- Carries the outer ball bearing of a wheel axle on the side of a small vehicle, and fixes the axle's position lengthwise.
- Datum: outer face of the side plate, on the axle's centre. The plate is 3 thick, with a 63.2 hole and four 6.6 holes on an 80 circle.
- Bearing: 6204, 47 outside, 14 wide, its inner face 26 outboard of the datum.
- The axle has a 25 collar inboard of the bearing.
- A turning hub starts 40 out. It is 28 across up to 46 out, then widens to 38 at 51.
- The wheel rim, 200 inside, starts 52 out.
- Load at the bearing: up to 2.4 kN radial, and 430 N lengthwise in both directions.
- Mud, spray and hosing.
- Four per vehicle, 240 a year.

The bearing stands well outboard of the plate, so the housing is a short, thick cup turned from 6061-T6. A 63 mm spigot, 2.5 mm long, centres it in the plate.

The 47 mm seat is bored H7. A lip with a 41 mm bore stops the bearing inward and a circlip stops it outward, so the 430 N is held both ways.

The load acts 33 mm from the plate: 2.4 kN × 33 mm = 79 N m. Tilting over the edge of the 94 mm face, the farthest screw, 87 mm away, would see about 0.9 kN if it held alone. M6 threads 15 mm deep in the aluminium carry that easily.

The outside could have been turned down behind a flange. Instead it stays full and takes twelve blind holes, 13 mm across and 36 deep, from the plate side. They remove weight, and the sloping outer face stays closed over them. Only the ring between the hub and the bore, 9.5 mm wide and 5 mm deep, is open and can hold mud, right against the bearing. So the bearing must be a 6204-2RS, with rubber seals on both sides. The length of 45 mm leaves 7 mm to the rim.

The part in FreeCAD (millimetres):

```python
"""Bearing housing."""

import math
import FreeCAD as App
import Part
from FreeCAD import Vector

THICK = 3.04
EDGE = 0.5  # lead-in chamfer
WIDTH = 490
HALF = WIDTH / 2
OUTER_BEARING = (20, 47, 14, 28.6)
OUTER_BEARING_X = 274
HOUSING_X, HOUSING_D, HOUSING_LENGTH = HALF + THICK, 94, 45
HOUSING_SPIGOT, HOUSING_BORE, HOUSING_CIRCLE, SPIGOT_LENGTH = 63, 58, 80, 2.5
HOUSING_POCKET, HOUSING_POCKET_DEPTH, HOUSING_POCKET_CIRCLE = 13, 36, 77  # lightening holes
CIRCLIP_GROOVE, CIRCLIP_WIDTH = 49.5, 1.85  # DIN 472 groove for a 47 bore


def polar(r, degrees):
    return r * math.cos(math.radians(degrees)), r * math.sin(math.radians(degrees))


def circle_of(d, count, start=0):
    return [polar(d / 2, start + k * 360 / count) for k in range(count)]


def section(points):
    """A closed outline in the XZ plane; the points are (radius, z) for a revolve."""
    outline = [Vector(r, 0, z) for r, z in points]
    return Part.Face(Part.makePolygon(outline + outline[:1]))


def rod(place, d, length):
    return Part.makeCylinder(d / 2, length, Vector(*place))


SEAT_Z = OUTER_BEARING_X - HOUSING_X
HOUSING_NOSE = 62
HOUSING_OUTSIDE = [(HOUSING_NOSE / 2, HOUSING_LENGTH), (HOUSING_D / 2, HOUSING_LENGTH - 5), (HOUSING_D / 2, EDGE), (HOUSING_D / 2 - EDGE, 0),
                   (HOUSING_SPIGOT / 2, 0), (HOUSING_SPIGOT / 2, EDGE - SPIGOT_LENGTH), (HOUSING_SPIGOT / 2 - EDGE, -SPIGOT_LENGTH)]
HOUSING_LIP = 41
HOUSING_REAR = [(HOUSING_BORE / 2, -SPIGOT_LENGTH), (HOUSING_BORE / 2, SEAT_Z - 4), (HOUSING_LIP / 2, SEAT_Z - 4)]
HOUSING_SEAT = [(HOUSING_LIP / 2, SEAT_Z), (OUTER_BEARING[1] / 2, SEAT_Z), (OUTER_BEARING[1] / 2, HOUSING_LENGTH - 1), (OUTER_BEARING[1] / 2 + 1, HOUSING_LENGTH)]
HOUSING_THREAD, HOUSING_DRILL = 15, 19
HOUSING_POCKETS = [place for start in (23, 45, 67) for place in circle_of(HOUSING_POCKET_CIRCLE, 4, start)]

housing = section(HOUSING_OUTSIDE + HOUSING_REAR + HOUSING_SEAT).revolve(Vector(0, 0, 0), Vector(0, 0, 1), 360)
housing = housing.cut(rod((0, 0, SEAT_Z + OUTER_BEARING[2]), CIRCLIP_GROOVE, CIRCLIP_WIDTH))
for x, y in circle_of(HOUSING_CIRCLE, 4):
    housing = housing.cut(rod((x, y, 0), 6, HOUSING_THREAD))
    housing = housing.cut(rod((x, y, 0), 5, HOUSING_DRILL))
for x, y in HOUSING_POCKETS:
    housing = housing.cut(rod((x, y, 0), HOUSING_POCKET, HOUSING_POCKET_DEPTH))

result = housing
Part.show(result)
```
